If the controller fails, this part stops a robot's swivel joint at either end of its ±170° range, by striking a fixed pin that stands diametrically opposite at zero. Measured from the joint's axis and the underside of the turning iron casting, the pin's urethane sleeve is 27 mm across and 3.7 mm thick, centred at 136 mm radius, and its top is 2 mm below that underside; the casting is solid for 79 mm above it there (22 mm inside 127 mm radius), while a reducer's flange fills the space inside 111 mm radius and the base's wall begins at 158 mm. The joint turns at up to 225° a second, with 6 kg carried up to 1.66 m from its axis. The drive's peak of 920 N·m must be held both ways in a covered space that isn't sealed, and 1,500 are made a year.

At 136 mm radius, 920 N·m becomes 6.8 kN sideways. A screw alone shouldn't take that in shear, so the dog is a block let 18 mm into the casting, where the socket's walls carry the blow. One screw through a 6.6 mm hole only keeps it from dropping out.

It hangs 16 mm below the face and so overlaps the sleeve by 14 mm. The force acts about 9 mm below the socket's mouth. The bending there is 61 N·m, or about 60 MPa in a section of 26 × 16 mm with rounded corners and a screw hole, which is low for C45.

That covers only the drive's steady push, not a run into the pin. At 225° a second the 6 kg load alone brings ½ × 6 × 1.66² × 3.93² = 128 J. Even squeezed flat, the sleeve's 3.7 mm can't take that under 35 kN, or about 310 MPa in the dog, and the outstretched arm adds two to three times as much energy. So dog and pin would bend at full speed. The designer of the robot's safety board, which works apart from the controller, is therefore asked to hold the joint to a ramp that falls to 20° a second at the stops, and to cut the drive and close the brake above that ramp or past ±170°. The ramp begins about 80° before each end: a brake that holds the motor's rated torque, 390 N·m at the joint, needs 68° to slow the whole loaded arm, roughly 60 kg·m², and 11° pass in the 50 ms or so in which it closes. Until the board does this, the joint isn't to run above 20° a second, a limit to be set in the motor's amplifier, since the controller may fail. At 20° a second the board has 45 ms to cut the drive before the dog meets the pin. Of the arm's energy, 4 J then remain: 1 kN on average and perhaps twice that at the peak, or some 20 MPa in the dog, against a yield of about 300 MPa. The pin is the weaker of the two: 20 mm thick and hit 37 mm above its socket, it sees about 100 MPa, against some 750 MPa for tempered 42CrMo4. If the drive still pushed, the peak would be near 16 kN and the pin just at its yield, so the cut matters as much as the speed.

The 16 mm width sets the stopping angle: asin((13.5 + 8) / 136) = 9.1° short of half a turn, or 170.9°, just past the range. The 26 mm length nearly matches the sleeve's diameter.

The dog is milled from flat bar, with 4 mm corners that suit a milled socket, and blackened against rust.

The part in build123d (millimetres):

```python
"""J1 stop dog."""

import math
from collections import namedtuple
from build123d import *

Side = namedtuple("Side", "plane out")
Cut = namedtuple("Cut", "kind name side spots d depth above core point", defaults=(0, 0, 0, 0, 140))
ACROSS = {"X": Plane.YZ, "Y": Plane.XZ, "Z": Plane.XY}
CLEAR = {3: 3.4, 4: 4.5, 5: 5.5, 6: 6.6, 8: 9, 10: 11, 12: 13.5, 14: 15, 16: 18}


def across(axis, level):
    return ACROSS[axis].offset(-level if axis == "Y" else level)


def side(way, level):
    """The face that looks along way ("+X" ... "-Z") at that coordinate."""
    return Side(across(way[1], level), Vector(*[int(way[0] + "1") * (a == way[1]) for a in "XYZ"]))


def spot(face, at=(0, 0), rise=0):
    """A plane on a spot of a face, with z outward."""
    return Plane(face.plane.from_local_coords(at) + face.out * rise, face.plane.x_dir, face.out)


def oblong(u0, v0, u1, v1, r=0):
    return [(u0, v0, r), (u1, v0, r), (u1, v1, r), (u0, v1, r)]


LEAD_IN = 0.5
J1_STOP_R = 136
DOG_PLAN, DOG_SOCKET, DOG_H, DOG_PLAY = oblong(-J1_STOP_R - 13, -8, -J1_STOP_R + 13, 8, 4), 18, 16, 0.05


def corners(points):
    """For each corner of an outline: where its round begins, its middle and where it ends; a sharp corner is one point."""
    out = []
    for before, here, after in zip([points[-1], *points], points, [*points[1:], points[0]]):
        p, radius = Vector(*here[:2]), here[2] if len(here) > 2 else 0
        if not radius:
            out.append([p])
            continue
        a, b = (Vector(*before[:2]) - p).normalized(), (Vector(*after[:2]) - p).normalized()
        half = math.radians(a.get_angle(b)) / 2
        out.append([p + a * (radius / math.tan(half)), p + (a + b).normalized() * (radius / math.sin(half) - radius),
                    p + b * (radius / math.tan(half))])
    return out


def outline(points, plane=Plane.XY):
    rounds, edges = corners(points), []
    for here, after in zip(rounds, [*rounds[1:], rounds[0]]):
        if len(here) == 3:
            edges.append(Edge.make_three_point_arc(*here))
        if (after[0] - here[-1]).length > 1e-6:
            edges.append(Edge.make_line(here[-1], after[0]))
    return plane * Face(Wire(edges))


def inset(points, by):
    """The outline moved inward."""
    flat = [Vector(*p[:2]) for p in points]
    hand = math.copysign(1, sum(a.cross(b).Z for a, b in zip(flat, [*flat[1:], flat[0]])))
    out = []
    for before, here, after, given in zip([flat[-1], *flat], flat, [*flat[1:], flat[0]], points):
        a, b = (here - before).normalized(), (after - here).normalized()
        p = here + Vector(-a.Y - b.Y, a.X + b.X) * (hand * by / (1 + a.dot(b)))
        radius = given[2] if len(given) > 2 else 0
        out.append((p.X, p.Y, radius and max(radius - by * math.copysign(1, hand * a.cross(b).Z), 1)))
    return out


def prism(axis, points, start, end, mode=Mode.ADD):
    extrude(outline(points, across(axis, start)), end - start, dir=side("+" + axis, 0).out, mode=mode)


def turn(profile, plane=Plane.XY, mode=Mode.ADD):
    """Revolves a closed round profile about the plane's z."""
    section = outline([(p[0] / 2, *p[1:]) for p in profile], Plane(plane.origin, plane.x_dir, -plane.y_dir))
    revolve(section, Axis(plane.origin, plane.z_dir), mode=mode)


def drilled_depth(cut):
    """How deep the drill's full diameter goes under a tap or reamer."""
    return cut.depth + {"tap": 2 * (cut.d - cut.core), "ream": 0.5}.get(cut.kind, 0)


def cutter(cut):
    """What one hole, bore or seat takes away, with its mouth at z = 0."""
    d, top, floor = cut.d, cut.above + 0.01, -cut.depth
    point = lambda size: [(size, -drilled_depth(cut)), (0,
            -drilled_depth(cut) - (size <= 30) * size / 2 * math.tan(math.radians(90 - cut.point / 2)))]
    with BuildPart() as tool:
        turn({"bore": [(0, top), (d, top), (d, floor), (0, floor)],
              "groove": [(cut.core, top), (d, top), (d, floor), (cut.core, floor)],
              "spotface": [(0, top), (d, top), (d, floor), (0, floor)],
              "seat": [(0, top), (d + 2 * (LEAD_IN + top), top), (d, -LEAD_IN), (d, floor), (0, floor)],
              "spigot": [(cut.core - 2 * (LEAD_IN + top), top), (d, top), (d, floor), (cut.core, floor), (cut.core, -LEAD_IN)],
              "drill": [(0, top), (d, top), *point(d)],
              "countersink": [(0, top), (cut.core + 2 * top, top), (d, (d - cut.core) / 2), *point(d)],
              "ream": [(0, top), (d, top), (d, floor), (d - 0.2, floor), *point(d - 0.2)],
              "tap": [(0, top), (d, top), (d, floor), (cut.core, floor), *point(cut.core)]}[cut.kind])
    return tool.part


def machine(*cuts):
    """Cuts faces, pockets, bores and holes."""
    tools = []
    for cut in cuts:
        if cut.kind in ("face", "pocket"):
            floor = Pos(cut.side.out * -cut.depth) * outline(cut.spots, cut.side.plane)
            tools.append(Solid.extrude(floor, cut.side.out * (cut.depth + cut.above + 0.01)))
        else:
            tool = cutter(cut).solid()
            tools += [spot(cut.side, at) * tool for at in cut.spots]
    if tools:
        add(tools, mode=Mode.SUBTRACT, clean=False)


DOG_CUTS = [Cut("drill", "screw", side("-Z", -DOG_H), [(-J1_STOP_R, 0)], CLEAR[6], DOG_H + DOG_SOCKET + 0.5)]
axis = "Z"
points = inset(DOG_PLAN, DOG_PLAY)
start = -DOG_H
end = DOG_SOCKET
cuts = DOG_CUTS

with BuildPart() as part:
    prism(axis, points, start, end)
    machine(*cuts)

result = part.part
```
